- Carries the force of a grapple's cylinder from the piston to the rod eye.
- Distances from the eye's pin: the eye has a flat at 31 mm, with a centring recess 16 mm across and 1.5 mm deep; the piston's outer face is at 297 mm.
- From that face the piston has a 32 mm bore, 15 mm deep, then 21 mm of M30 x 2 thread.
- The gland's bore is 45 mm, with a rod seal and a wiper.
- 151 kN push, 103 kN pull, 200 mm travel. If the jaws are prised open, the valve on the cap side gives only at 350 bar, which is a push of 176 kN. At full travel the pins are 574 mm apart.
- Oil at up to 350 bar must not leak through between rod and piston.
- Mud and grit on the exposed length.
- 150 a year.

At 45 mm diameter the rod is far from buckling: even if it ran the whole 574 mm between the pins, Euler's load would be about 1,270 kN. The steel yields before that, at 1,585 mm² x 355 MPa = 563 kN, which is still three times the largest push. The strength of S355 is enough, so I take 20MnV6 bar, which has at least that and welds well. Both ends are turned, the running length is ground to 44.92 mm, and hard chrome protects it from grit.

The push goes through a shoulder against the piston's face. The pull goes through the M30 x 2 thread, where the 27 mm relief sees 103,000 / 573 = 180 MPa. A 31.95 mm spigot behind the thread centres the piston and has a groove for an O-ring with two back-up rings.

At the eye, a short nose drops into the recess. A 9 mm bevel round it takes the weld, which carries about 100 MPa in pull. Chroming comes after welding, so the heat can't spoil it.

CAD program (build123d, mm):

```python
"""Piston rod. z = 0 is its end in the piston, 332 mm from the eye's pin, and z runs toward the eye."""

from build123d import *

EDGE = 0.8  # lead-in chamfer of seats, spigots and bores
PIVOT_X = 226
RIGHT_CRANK = (-30, 88)
LEFT_CRANK = (-48, 88)
ROD_D = 45
CYLINDER_L = 2 * PIVOT_X + LEFT_CRANK[0] + RIGHT_CRANK[0]
EYE_FLAT = 31
ROD_NOSE = (16, 1.5)
ROD_BEVEL = 9
PISTON_FROM = 41
ROD_M = 30
PISTON_INSIDE = [(ROD_M, 21), (32, 36)]
ROD_FROM = PISTON_FROM + 1
ROD = [(ROD_M, 21), (PISTON_INSIDE[1][0] - 0.05, 35), (ROD_D - 0.08, CYLINDER_L - EYE_FLAT - ROD_FROM)]
ROD_RELIEF, ROD_RING = (27, 17, ROD[0][1]), (27, 25, 32)


def flank(steps, inside=False, edge=EDGE):
    """The (radius, z) line of a stepped shaft or bore, with its outer corners chamfered."""
    side, line, start = -1 if inside else 1, [], 0
    for k, (d, end) in enumerate(steps):
        drops = [side * (d - steps[n][0]) / 2 if 0 <= n < len(steps) else 2 * edge for n in (k - 1, k + 1)]
        first, last = (min(edge, max(drop / 2, 0)) for drop in drops)
        line += [(d / 2 - side * first, start), (d / 2, start + first), (d / 2, end - last), (d / 2 - side * last, end)]
        start = end
    return list(dict.fromkeys(line))


def section(points):
    with BuildSketch(Plane.XZ) as sketch:
        Polygon(*points, align=None)
    return sketch.sketch


def band(d0, d1, z0, z1):
    return section([(d0 / 2, z0), (d1 / 2, z0), (d1 / 2, z1), (d0 / 2, z1)])


ROD_END = ROD[-1][1]
ROD_LINE = [*flank(ROD)[:-2], (ROD[-1][0] / 2, ROD_END - ROD_BEVEL), (ROD[-1][0] / 2 - ROD_BEVEL, ROD_END),
            (ROD_NOSE[0] / 2 - 0.05, ROD_END), *flank([(ROD_NOSE[0] - 0.1, ROD_END + ROD_NOSE[1] - 0.1)], edge=EDGE / 2)[2:]]


def solid_section(line):
    return section([(0, 0), *line, (0, line[-1][1])])


with BuildPart() as rod:
    revolve(solid_section(ROD_LINE), Axis.Z)
    for groove in (ROD_RELIEF, ROD_RING):
        revolve(band(ROD_D, *groove), Axis.Z, mode=Mode.SUBTRACT)

result = rod.part
```
